This piece holds a bait boat's spring-loaded hopper shut and lets go when it turns.

Datum: the top of the upright stem's shoulder, on its axis; y points forward.
- Stem above the shoulder: 5.5 mm high, 6.7 mm round with two flats 5 mm apart, and a pilot hole for a 2.2 mm screw in its end.
- Hopper's lip: ABS wall from y -17.5 to -19.7, top at z 3.5. A ramp on the hopper reaches y -16.4 below that.
- A fixed bar lies under the piece, top at z -0.4. Above, a carrying handle folds aft and may come to rest on the piece; otherwise there is free space.
- Load: 18 N upward at the lip.
- Motion: 75° to release. When the hopper is pressed shut, its ramp comes down from above and pushes the nose aside, toward +x. An angler can also turn it with two fingers.
- Sun, rain, bait slime.
- 20,000 a year.

The nose slides on the lip under load each time it opens, so the head is moulded in acetal, which slides on ABS without grease.

From above it is a teardrop, 30 mm long and 16 mm wide. Its nose reaches y -21.8, which covers the whole lip and 2 mm more. After 75° the tip is less than 6 mm aft of the axis, well clear. The nose's underside is at z 3.7, just over the lip. Below that height the hub ends at y -13.5 and stays clear of the ramp.

The lip's 18 N act about 18.6 mm from the axis and try to tilt the head: 335 N mm. A socket 5.5 mm deep takes this on the stem. Its flats are 5.1 mm apart and carry the turning, while a screw sunk in the top holds the head down.

Pockets from below core out the thick middle against sink marks. A scoop in each side gives two fingers a grip.

The model, in FreeCAD:

```python
"""Latch head. Its nose points aft over the hopper's lip; a scoop on each side lets two fingers turn it."""

import FreeCAD as App
import Part
from FreeCAD import Vector
import math

SIDES = (-1, 1)  # port, starboard
DRAFT = 1.5
PIN_DRAFT = 0.6
SMALL_CLEAR = 2.5
LATCH_FLOOR = 2.5
LATCH_CORE = 4.8
LATCH_NOSE_CORE = (-8.2, 8.4, 5.4)
LATCH_HUB = (0, -13.5, 7.4, 14.2)  # height, nose, tail, width
LATCH_ROWS = [(3.7, -20.5, 7.6, 14.6), (4.9, -21.8, 8, 15.8), (7.3, -20.4, 7.7, 15), (9.5, -16.5, 6.9, 12.6), (11, -11.5, 5.4, 9)]
SCOOP_AT, SCOOP_SIZE, SCOOP_SKEW = (8.6, -2.5, 11.4), (5.2, 10.5, 4.6), 4  # round in section, radius 4.6, half length 10.5; its axis is at x 8, so that it cuts in to x 3.4 (8.6 - 5.2)
STEM_D = 7
STEM_FLATS = 5
STEM_GRIP = 5.5


def lean(height, angle=DRAFT):
    return abs(height) * math.tan(math.radians(angle))


def peg(x, y, z0, z1, d, draft=PIN_DRAFT):
    """A boss or cored hole, d across at z0, that narrows toward z1."""
    base, axis = Vector(x, y, z0), Vector(0, 0, 1 if z1 > z0 else -1)
    if not draft:
        return Part.makeCylinder(d / 2, abs(z1 - z0), base, axis)
    return Part.makeCone(d / 2, d / 2 - lean(z1 - z0, draft), abs(z1 - z0), base, axis)


def rectangle(x, y, z, w, l, r=0):
    """A level outline, w by l, with corners of radius r."""
    corners = [(1, 1), (-1, 1), (-1, -1), (1, -1)]
    if not r:
        points = [Vector(x + i * w / 2, y + j * l / 2, z) for i, j in corners]
        return Part.makePolygon(points + points[:1])
    arcs = [
        Part.makeCircle(r, Vector(x + i * (w / 2 - r), y + j * (l / 2 - r), z), Vector(0, 0, 1), 90 * n, 90 * n + 90)
        for n, (i, j) in enumerate(corners)
    ]
    edges = []
    for arc, following in zip(arcs, arcs[1:] + arcs[:1]):
        edges += [arc, Part.makeLine(arc.valueAt(arc.LastParameter), following.valueAt(following.FirstParameter))]
    return Part.Wire(edges)


def slab(x, y, z0, z1, w, l, r=0, draft=DRAFT):
    """A block, w by l at z0, that narrows toward z1."""
    inset = lean(z1 - z0, draft)
    end = rectangle(x, y, z1, w - 2 * inset, l - 2 * inset, r - inset if r else 0)
    return Part.makeLoft([rectangle(x, y, z0, w, l, r), end], True, True)


def teardrop(z, nose, tail, width):
    waist = tail - 0.36 * (tail - nose)
    half = [(0.36 * width, tail - 0.1 * (tail - nose)), (width / 2, waist), (0.42 * width, (waist + nose) / 2), (0.21 * width, nose + 0.075 * (tail - nose))]
    points = [(0, tail), *half, (0, nose), *((-x, y) for x, y in half[::-1])]
    curve = Part.BSplineCurve()
    curve.interpolate(Points=[Vector(x, y, z) for x, y in points], PeriodicFlag=True, Parameters=[float(i) for i in range(len(points) + 1)])
    return Part.Wire([curve.toShape()])


def stem_end(z0, z1, play):
    """The stem's upper end with its two flats."""
    return peg(0, 0, z0, z1, STEM_D - 0.3 + play).common(slab(0, 0, z0, z1, STEM_FLATS + play, 2 * STEM_D, 0, PIN_DRAFT))


def latch_pocket():
    """A horseshoe that cores the head out round its socket, and rises between the scoops."""
    (_, nose, tail, width), (core_y, core_h, core_d) = LATCH_HUB, LATCH_NOSE_CORE
    pocket = Part.makeLoft([teardrop(0, nose + 1.6, tail - 1, width - 3), teardrop(LATCH_CORE, nose + 1.8, tail - 1.2, width - 3.3)], True, True)
    pocket = pocket.cut([slab(0, 0, LATCH_CORE, 0, STEM_FLATS + 3, STEM_D + 3, 2.5, 1), slab(0, tail + 1, LATCH_CORE, 0, width, 2 * tail - 2, 0, 1)])
    return pocket.fuse(peg(0, core_y, LATCH_CORE - 1, core_h, core_d, 2)).removeSplitter()


def finger_scoop(side):
    across, along, down = SCOOP_SIZE
    ellipse = Part.Ellipse(Vector(0, along, 0), Vector(0, 0, down), Vector(0, 0, 0))
    arc = Part.ArcOfEllipse(ellipse, 0, math.pi).toShape()
    axis = Part.makeLine(Vector(0, -along, 0), Vector(0, along, 0))
    scoop = Part.Face(Part.Wire([arc, axis])).revolve(Vector(0, 0, 0), Vector(0, 1, 0), 360)
    place = App.Placement(Vector(side * (SCOOP_AT[0] + down - across), *SCOOP_AT[1:]), App.Rotation(Vector(0, 0, 1), -side * SCOOP_SKEW))
    return scoop.transformed(place.toMatrix())


head = Part.makeLoft([teardrop(*row) for row in LATCH_ROWS[1:]], True, False, False, 8)
skirt = Part.makeLoft([teardrop(*row) for row in LATCH_ROWS[:2]], True, True)
hub = Part.makeLoft([teardrop(0, LATCH_HUB[1] + 0.2, LATCH_HUB[2] - 0.4, LATCH_HUB[3] - 0.6), teardrop(LATCH_ROWS[0][0], LATCH_HUB[1], LATCH_HUB[2] - 0.2, LATCH_HUB[3] - 0.2)], True, True)
head = head.fuse([skirt, hub]).removeSplitter()
head = head.cut([stem_end(0, STEM_GRIP, 0.1), latch_pocket(), peg(0, LATCH_HUB[1] - 1.8, 0, 7.8, 2.8, 2), peg(0, 0, 0, LATCH_ROWS[-1][0], SMALL_CLEAR, 0), peg(0, 0, LATCH_ROWS[-1][0], STEM_GRIP + LATCH_FLOOR, 4.8)])
head = head.cut([finger_scoop(s) for s in SIDES])

result = head.removeSplitter()
Part.show(result)
```
